- Forearm piece of a wrist-driven prosthetic hand. It anchors five finger lines. 30 a year.
- Datum: midway between the wrist studs; X toward the hand, Y across, Z up.
- Forearm: 56 mm wide at the studs, 59 mm at X −60. A 40 mm fabric band holds the piece on.
- Studs: 6 mm, on the Y axis, turning 40° and tilting 10°. A collar outside and a 9 mm washer inside hold a land between |Y| 35.7 and 38.3. Screw heads reach in to |Y| 32, or 31.1 at the end of their float, and mustn't touch skin.
- Five pegs along Y at Z 36.3, X 2 to −48, heads on alternate sides, the first toward −Y, sweeping a 6 mm radius beyond |Y| 24.
- Each peg has eight teeth (6.2 mm root, 7.8 mm tip, 4.2 mm long) inward from |Y| 20.5, then a 6 mm shank. Opposite is a 4.9 mm journal with a 4.3 mm waist at |Y| 18.1, for an O-ring 4 × 2.
- Lines leave forward at Z 32.6, 5.5 mm apart, pulling up to 65 N each.

Thirty a year of an arched shell with sockets suits filament printing in PLA. It stands on its flat front face, so the arch and both peg rails rise upright.

The rails are 5.5 mm thick and 30 mm apart. The near side of each peg gets a toothed socket with 0.25 mm of play and a 6.3 mm bore. The far side gets a 5.2 mm bore with a ring groove of 7.7 mm, which leaves (7.7 − 4.3) / 2 = 1.7 mm for the 2 mm cord and so squeezes it by 15%. The outer lines pull at |Y| 11, and the lands' middles are 31.6 mm apart, so the nearer land carries up to 65 × (11 + 15.9) / 31.6 = 55 N. On the toothed side that is 55 / (1.3 × 6), about 7 MPa, which is little for PLA. Peg bores and line holes are drilled.

Scoops outside the rails clear the turning heads. The trough floor lies 5.8 mm under the peg axes, which leaves room for the wound line. Bosses thicken the wall at the studs and run in to |Y| 31, so the screw heads lie about 1 mm deep, and just below the face at the end of their float. The sides open by 1.5 mm each toward the elbow. Two strap slots a side, 45 mm long, take the band.

The part in CadQuery (millimetres):

```python
"""Gauntlet."""

import math
import cadquery as cq

CHANNEL_D = 2.2
RIM_R = 2.8
EDGE_FLARE = 0.9
SOCKET_Y = 37
STUD_D = 6
STUD_PLAY = 0.3
LAND = 2.6
LAND_FLARE = 0.2
WASHER_ROOM_D = 10.8
SEAT_D, SEAT_Y, BOSS_D, BOSS_FOOT = 16, SOCKET_Y + LAND / 2, 14.8, 31  # round each socket: the clear room outside it, and a boss
GAUNTLET_STATIONS = (-72, -62, -50, -30, -10, 8, 22)
GAUNTLET_SIDE = {  # clock angle: outer radius at each station
    0: (33, 39, 42.5, 42.5, 42.5, 42.5, 39.5),
    24: (34, 41.5, 46.2, 46.5, 46.5, 46, 41),
    30: (34.3, 41.6, 46.4, 46.8, 46.8, 46.2, 40.6),
    41: (35, 39.5, 42, 42.5, 42.5, 42, 39),
    59: (36, 38, 38.5, 38.5, 38.5, 38.5, 37),
    80: (35.5, 36.5, 36.5, 36.5, 36.5, 36.5, 36),
    101: (36, 37, 37, 37, 37, 37, 36.5),
}
GAUNTLET_INSIDE = {0: 27.5, 24: 28.5, 41: 30.5, 59: 31.5, 80: 31, 101: 31.5}
GAUNTLET_FLARE = 1.5  # the sides open toward the elbow, as the forearm widens
GAUNTLET_REAR = {0: -71, 24: -68.5, 59: -62.5, 101: -60}
GAUNTLET_FRONT, GAUNTLET_FACE = {0: 21, 41: 20, 70: 18, 101: 17}, 19
RAIL_IN, RAIL_OUT, FLOOR_Z, TROUGH_FRONT = 15, 20.5, 30.5, 10.5
FLOOR_SLIT_Y, FLOOR_SLIT_W, FLOOR_SLIT_X = 7.5, 3, (-47, 6)
SCOOP_X, SCOOP_Z, SCOOP_FALL, RAIL_ROUND = (-59, 13), 28.5, 18, 1.4
ARM_SLOT_X, ARM_SLOT_ANGLES, ARM_SLOT_W = (-52.5, -7.5), (62, 83), 6
ARM_SLOT_MID = sum(ARM_SLOT_X) / 2
LINE_PITCH, LINE_Z = 5.5, 32.6  # the tendons' holes in the front wall
BAY_X, BAY_HALF, BAY_FLOOR = 15, 16, (30.4, 29)  # they come out in a bay, whose floor falls to the front
PEG_COUNT, PEG_PITCH, PEG_FIRST, PEG_Z = 5, 12.5, 2, 36.3
PEG_D = 6.2
PEG_SHOULDER = 24
PEG_LINE_AT = 16
PEG_TEETH = 8
TOOTH_H = 0.8
TEETH_L = 4.2
TEETH_PLAY = 0.25
NEAR_BORE, FAR_BORE, FAR_LAND = 6.3, 5.2, 1.8  # drilled; the land before the ring's groove carries the peg
RING_GROOVE_D = 7.7
RING_GROOVE_W = 2.6
PEG_TURNS = (45, 0, 45, -45, -45)  # as tuned


def batten(table):
    """The natural cubic spline through {x: y}."""
    xs, ys = zip(*sorted(table.items()))
    bend, rest = [0.0] * len(xs), [0.0] * len(xs)
    for k in range(1, len(xs) - 1):
        a, b = xs[k] - xs[k - 1], xs[k + 1] - xs[k]
        pivot = a * bend[k - 1] + 2 * (a + b)
        bend[k], rest[k] = -b / pivot, (6 * ((ys[k + 1] - ys[k]) / b - (ys[k] - ys[k - 1]) / a) - a * rest[k - 1]) / pivot
    for k in range(len(xs) - 2, -1, -1):
        bend[k] = bend[k] * bend[k + 1] + rest[k]

    def at(x):
        k = min(max(sum(knot <= x for knot in xs), 1), len(xs) - 1) - 1
        h = xs[k + 1] - xs[k]
        t = (x - xs[k]) / h
        return (1 - t) * ys[k] + t * ys[k + 1] + (((1 - t) ** 3 - 1 + t) * bend[k] + (t ** 3 - t) * bend[k + 1]) * h * h / 6
    return at


def ramp(x, start, end):
    """Rises smoothly from 0 at start to 1 at end."""
    t = min(max((x - start) / (end - start), 0), 1)
    return t * t * (3 - 2 * t)


def spline(points, tangents=None):
    return cq.Edge.makeSpline(points, tangents, parameters=list(range(len(points))), scale=False)


class Wrapped:
    """A wall wrapped round a core line along X, with all its rims rounded."""

    def __init__(self, core_z, stations, radii, wall, rear, front):
        self.core_z, self.stations, self.wall, self.rear, self.front = core_z, stations, wall, rear, front
        self.first, self.last = min(radii), max(radii)
        self.rings = [batten({angle: row[k] for angle, row in radii.items()}) for k in range(len(stations))]

    def radius(self, x, angle):
        return batten({station: ring(angle) for station, ring in zip(self.stations, self.rings)})(x)

    def point(self, x, angle, depth=0.0):
        """The point so deep under the outer face."""
        r = self.radius(x, angle) - depth
        return cq.Vector(x, r * math.sin(math.radians(angle)), self.core_z + r * math.cos(math.radians(angle)))

    def plane(self, start, end, depth):
        """A plane in the wall, midway between two places, with X from the one to the other and Z outward."""
        a, b = self.point(*start, depth), self.point(*end, depth)
        x, angle = (start[0] + end[0]) / 2, (start[1] + end[1]) / 2
        across = self.point(x, angle + 4, depth) - self.point(x, angle - 4, depth)
        return cq.Plane((a + b) * 0.25 + self.point(x, angle, depth) * 0.5, xDir=b - a, normal=(b - a).cross(across))

    def section(self, angle, count=26):
        rounding = lambda d, r: math.sqrt(math.tanh(2 * round(d, 6) / r))
        mm = math.radians(self.radius(0, angle))  # of wall to the degree
        x0, x1 = self.rear(angle), self.front(angle)
        r0, r1 = (RIM_R * math.hypot(1, (edge(angle + 3) - edge(angle - 3)) / (6 * mm)) for edge in (self.rear, self.front))
        side = rounding(min(angle - self.first, self.last - angle) * mm + 0.35, RIM_R)
        x0, x1 = x0 + RIM_R * (1 - side), x1 - RIM_R * (1 - side)
        xs = [x0 + (x1 - x0) * (1 - math.cos(math.pi * k / count)) / 2 for k in range(count + 1)]
        out = self.point(0, angle) - self.point(0, angle, 1)
        edges = []
        for way in (1, -1):
            points = [
                self.point(x, angle, self.wall(x, angle) / 2 * (1 - way * side * rounding(x - x0, r0) * rounding(x1 - x, r1)))
                for x in xs
            ]
            ends = [out * (way * abs((p - q).dot(out))) for p, q in (points[:2], points[-2:])]
            edges.append(spline(points, [ends[0], ends[1] * -1]))
        return cq.Wire.assembleEdges(edges)

    def solid(self, step):
        """The loft through sections about step degrees apart, closer toward its two edges."""
        edge = [0, 0.2 * step, 0.55 * step, 1.1 * step]
        a, b = self.first + 1.9 * step, self.last - 1.9 * step
        count = round((b - a) / step)
        angles = [*(self.first + e for e in edge), *(a + (b - a) * k / count for k in range(count + 1)), *(self.last - e for e in edge[::-1])]
        return cq.Solid.makeLoft([self.section(angle) for angle in angles])


def boxy(length, width, z):
    """A strap slot's outline at height z, with small corners."""
    return cq.Sketch().rect(length, width).vertices().fillet(0.3 * width).reset().moved(cq.Location(cq.Vector(0, 0, z)))


def soft_slot(plane, length, width, wall, reach=1.7):
    """A slot through a wall whose middle is this plane, flared out to both faces, so that no edge is sharp."""
    grown = 2 * EDGE_FLARE * reach ** 2
    outlines = [boxy(length + grown * k * k, width + grown * k * k, k * reach * wall / 2) for k in (-1, 0, 1)]
    return cq.Workplane(plane).placeSketch(*outlines).loft()


def rod(start, end, d):
    """A rod along Z."""
    return cq.Workplane("XY", origin=(0, 0, start)).circle(d / 2).extrude(end - start)


def socket(side):
    """The hole for a link's stud: a flat seat outside, a short land, and room for washer and screw inside, clear of the skin."""
    r, face = STUD_D / 2 + STUD_PLAY, LAND / 2
    return (
        cq.Workplane("XY")
        .polyline([(0, -12), (WASHER_ROOM_D / 2, -12), (WASHER_ROOM_D / 2, -face), (r + LAND_FLARE, -face), (r, -face / 3), (r, face / 3), (r + LAND_FLARE, face),
                   (SEAT_D / 2 - 0.5, face), (SEAT_D / 2 + 2, face + 6), (0, face + 6)])
        .close()
        .revolve(360, (0, 0, 0), (0, 1, 0))
        .rotate((0, 0, 0), (1, 0, 0), 90 - 90 * side)
        .translate((0, side * SOCKET_Y, 0))
    )


def both_sides(table):
    return {side * angle: value for angle, value in table.items() for side in (1, -1)}


def gauntlet_wall(x, angle, inside=batten(both_sides(GAUNTLET_INSIDE))):
    return GAUNTLET.radius(x, angle) - inside(angle) - GAUNTLET_FLARE * ramp(abs(angle), 24, 70) * ramp(x, 10, -62)


GAUNTLET = Wrapped(0, GAUNTLET_STATIONS, both_sides(GAUNTLET_SIDE), gauntlet_wall, batten(both_sides(GAUNTLET_REAR)), batten(both_sides(GAUNTLET_FRONT)))


def peg_place(k):
    """Peg k, counted from the front: origin under its head, Z along its shaft. The heads alternate, the first toward -Y."""
    side = 1 if k % 2 else -1
    return (
        cq.Location(cq.Vector(PEG_FIRST - k * PEG_PITCH, side * PEG_SHOULDER, PEG_Z))
        * cq.Location(cq.Vector(0, 0, 0), cq.Vector(0, 1, 0), PEG_TURNS[k])
        * cq.Location(cq.Vector(0, 0, 0), cq.Vector(1, 0, 0), 90 * side)
    )


TEETH_AT, FAR_RAIL = PEG_SHOULDER - RAIL_OUT, (PEG_SHOULDER + RAIL_IN, PEG_SHOULDER + RAIL_OUT)
TEETH_END, RING_AT = TEETH_AT + TEETH_L, FAR_RAIL[0] + FAR_LAND + RING_GROOVE_W / 2


def teeth(play, start, length):
    """The ring of teeth on a peg, or with play its socket in the rail."""
    pitch, root = 2 * math.pi / PEG_TEETH, PEG_D / 2 + play
    flanks = ((-0.08, root + 0.02), (0.08, root + 0.02), (0.4, root + TOOTH_H), (0.6, root + TOOTH_H))  # share of the pitch, radius
    corners = [(r * math.cos((k + share) * pitch), r * math.sin((k + share) * pitch)) for k in range(PEG_TEETH) for share, r in flanks]
    return cq.Workplane("XY", origin=(0, 0, start)).polyline(corners).close().extrude(length)


def bay():
    """It leaves the front wall as a bowed bar between the rails."""
    fall = (BAY_FLOOR[0] - BAY_FLOOR[1]) / (GAUNTLET_FACE - BAY_X)
    length, top = 2 * (GAUNTLET_FACE + 1 - BAY_X), BAY_FLOOR[1] + 18
    return (
        cq.Workplane("XZ")
        .polyline([(BAY_X, BAY_FLOOR[0]), (BAY_X + length, BAY_FLOOR[0] - fall * length), (BAY_X + length, top), (BAY_X, top)])
        .close()
        .extrude(BAY_HALF, both=True)
        .edges("|Z")
        .fillet(GAUNTLET_FACE + 0.8 - BAY_X)
    )


def make_gauntlet():
    ahead = cq.Workplane("YZ", origin=(GAUNTLET_FACE, 0, 0)).rect(200, 200).extrude(20)
    gauntlet = cq.Workplane(obj=GAUNTLET.solid(5)).cut(ahead)

    trough = (
        cq.Workplane("XY")
        .box(100, 2 * RAIL_IN, 30, centered=(False, True, False))
        .translate((TROUGH_FRONT - 100, 0, FLOOR_Z))
        .edges()
        .fillet(2.2)
    )
    hollows = [trough]
    for side in (1, -1):  # a scoop outside each rail clears the pegs' heads
        fall = 25 * math.tan(math.radians(SCOOP_FALL))
        corners = [(RAIL_OUT, SCOOP_Z + 30), (RAIL_OUT, SCOOP_Z), (RAIL_OUT + 25, SCOOP_Z - fall), (RAIL_OUT + 25, SCOOP_Z + 30)]
        hollows.append(
            cq.Workplane("YZ", origin=(SCOOP_X[0], 0, 0))
            .polyline([(side * y, z) for y, z in corners])
            .close()
            .extrude(SCOOP_X[1] - SCOOP_X[0])
            .edges()
            .fillet(4)
        )
    for hollow in (*hollows, bay()):
        gauntlet = gauntlet.cut(hollow)
        room = hollow.val()
        # round the rim where the hollow breaks through the skin
        gauntlet = (
            gauntlet.faces("%BSPLINE")
            .edges()
            .filter(lambda e: room.distance(cq.Vertex.makeVertex(*e.positionAt(0.5).toTuple())) < 0.002)
            .fillet(RAIL_ROUND)
        )

    slits = (
        cq.Workplane("XY", origin=(0, 0, 20))
        .pushPoints([(sum(FLOOR_SLIT_X) / 2, side * FLOOR_SLIT_Y) for side in (1, -1)])
        .slot2D(FLOOR_SLIT_X[1] - FLOOR_SLIT_X[0], FLOOR_SLIT_W)
        .extrude(15)
    )
    gauntlet = gauntlet.cut(slits)

    for side in (1, -1):
        for angle in ARM_SLOT_ANGLES:
            wall = gauntlet_wall(ARM_SLOT_MID, angle)
            plane = GAUNTLET.plane((ARM_SLOT_X[0], side * angle), (ARM_SLOT_X[1], side * angle), wall / 2)
            gauntlet = gauntlet.cut(soft_slot(plane, ARM_SLOT_X[1] - ARM_SLOT_X[0], ARM_SLOT_W, wall + GAUNTLET_FLARE, 1.9))
        boss = (
            cq.Workplane("XZ", origin=(0, side * BOSS_FOOT, 0))
            .circle(BOSS_D / 2)
            .extrude(-side * (SEAT_Y - 0.05 - BOSS_FOOT))
            .faces("<Y" if side > 0 else ">Y")
            .edges()
            .fillet(1.4)  # rounded toward the skin
        )
        gauntlet = gauntlet.union(boss).cut(socket(side))

    peg_hole = (
        teeth(TEETH_PLAY, 1, TEETH_END - 1)
        .union(rod(TEETH_AT, PEG_LINE_AT, NEAR_BORE))
        .union(rod(FAR_RAIL[0] - 2, FAR_RAIL[1] + 2, FAR_BORE))
        .union(rod(RING_AT - RING_GROOVE_W / 2, RING_AT + RING_GROOVE_W / 2, RING_GROOVE_D))
    )
    for k in range(PEG_COUNT):
        gauntlet = gauntlet.cut(cq.Workplane(obj=peg_hole.val().moved(peg_place(k))))

    lines = (
        cq.Workplane("YZ", origin=(TROUGH_FRONT - 4, 0, LINE_Z))
        .rarray(LINE_PITCH, 1, PEG_COUNT, 1)
        .circle(CHANNEL_D / 2)
        .extrude(BAY_X + 1 - (TROUGH_FRONT - 4))
    )
    return gauntlet.cut(lines)


result = make_gauntlet()
```
